- Job: closes the underside of a robot arm's hollow foot and presses a seal against it. Removable for service.
- Datum: centre of the foot's mounting face; heights go up into the foot.
- Foot: round recess, Ø120. Four seats, 4.5 mm up, carry the cover. Each is a radial slot 12 mm wide with a round end, centred on an M3 thread 6.8 mm deep. The threads lie on a 130 mm circle at 22.5°, 112.5°, 202.5° and 292.5°.
- Seal: a soft foam ring, Ø108 to Ø119.4, that needs flat backing all round at 4.5 mm height.
- Room: nothing, screw heads included, may reach below the mounting face, which stands on a flat plate.
- Load: only the foam's push.
- Surroundings: dust and splashed water.
- Quantity: 600 a year.

The cover has to back a soft ring and stay clear of the plate below, so a flat sheet will do. I laser cut it from 5052-H32 aluminium, which resists splashes and needs no tool at 600 a year, and tumble it to take off the burrs.

The disc is Ø119.4: it backs the whole seal and leaves 0.3 mm all round in the recess. Four ears carry the screws outside the seal, so no hole can leak into the foot. They are 11 mm wide in 12 mm seats, and their 3.4 mm holes leave 3.8 mm of metal on each side.

Height settles the thickness. With 2 mm sheet the underside lies 2.5 mm up, and an M3 button head of 1.65 mm ends 0.85 mm above the mounting face. With 3 mm sheet the heads would stick out by 0.15 mm. An M3 × 8 screw still has 6 mm in its thread.

The model, in build123d:

```python
"""Base cover. Z = 0 is its underside, 2.5 mm above the foot's mounting face; Z goes up into the foot."""

import math
from collections import namedtuple
from build123d import *

PITCH = {2: 0.4, 2.5: 0.45, 3: 0.5, 4: 0.7, 5: 0.8, 6: 1, 12: 1, 16: 1.5, 20: 1.5}
CLEARANCE = {2: 2.4, 2.5: 2.9, 3: 3.4, 4: 4.5, 6: 6.6, 8: 9}
BASE_RECESS_D = 120
BASE_COVER_CIRCLE = 130
BASE_COVER = 2
EAR_SEAT = 12
HANGING = (Align.CENTER, Align.CENTER, Align.MAX)


def polar(r, angle):
    return r * math.cos(math.radians(angle)), r * math.sin(math.radians(angle))


def circle_of(count, d, start=0):
    return [polar(d / 2, start + 360 * k / count) for k in range(count)]


Holes = namedtuple("Holes", "name kind d depth mouths through sink", defaults=(False, 0))


def from_above(z, points):
    return [Plane((x, y, z)) for x, y in points]


def from_below(z, points):
    return [Plane((x, y, z), x_dir=(1, 0, 0), z_dir=(0, 0, -1)) for x, y in points]


def drilled_depth(holes):
    """Depth of the drill's full diameter under a blind thread or reamed seat."""
    return round(holes.depth + (1.6 * PITCH[holes.d] if holes.kind == "tap" else 0.7), 1)


def drill_size(holes):
    return {"tap": holes.d - PITCH.get(holes.d, 0), "ream": round(holes.d - 0.2, 1)}.get(holes.kind, holes.d)


def cut_holes(patterns):
    for holes in patterns:
        with Locations(*holes.mouths):
            Cylinder(holes.d / 2, holes.depth, align=HANGING, mode=Mode.SUBTRACT)
            if holes.kind in ("tap", "ream") and not holes.through:
                Cylinder(drill_size(holes) / 2, drilled_depth(holes), align=HANGING, mode=Mode.SUBTRACT)
            if holes.sink:
                with Locations((0, 0, 1)):
                    Cone(1, holes.sink / 2 + 1, holes.sink / 2, rotation=(0, 0, 45), align=HANGING, mode=Mode.SUBTRACT)


def clearance_holes(name, screw, z0, z1, points):
    """Through holes, drilled from z0 to z1."""
    return Holes(name, "drill", CLEARANCE[screw], abs(z1 - z0), (from_below if z0 < z1 else from_above)(z0, points), True)


BASE_COVER_D = BASE_RECESS_D - 0.6
EAR_ANGLE = 22.5
BASE_COVER_POINTS = circle_of(4, BASE_COVER_CIRCLE, EAR_ANGLE)


def eared(d, width):
    """A disc with four ears, whose screws lie outside the gasket."""
    with BuildSketch(mode=Mode.PRIVATE) as sketch:
        Circle(d / 2)
        with PolarLocations(0, 2, EAR_ANGLE, 180):
            SlotCenterToCenter(BASE_COVER_CIRCLE, width)
    return sketch.sketch


with BuildPart() as cover:
    extrude(eared(BASE_COVER_D, EAR_SEAT - 1), BASE_COVER)
    cut_holes([clearance_holes("screw holes", 3, 0, BASE_COVER, BASE_COVER_POINTS)])

result = cover.part
```
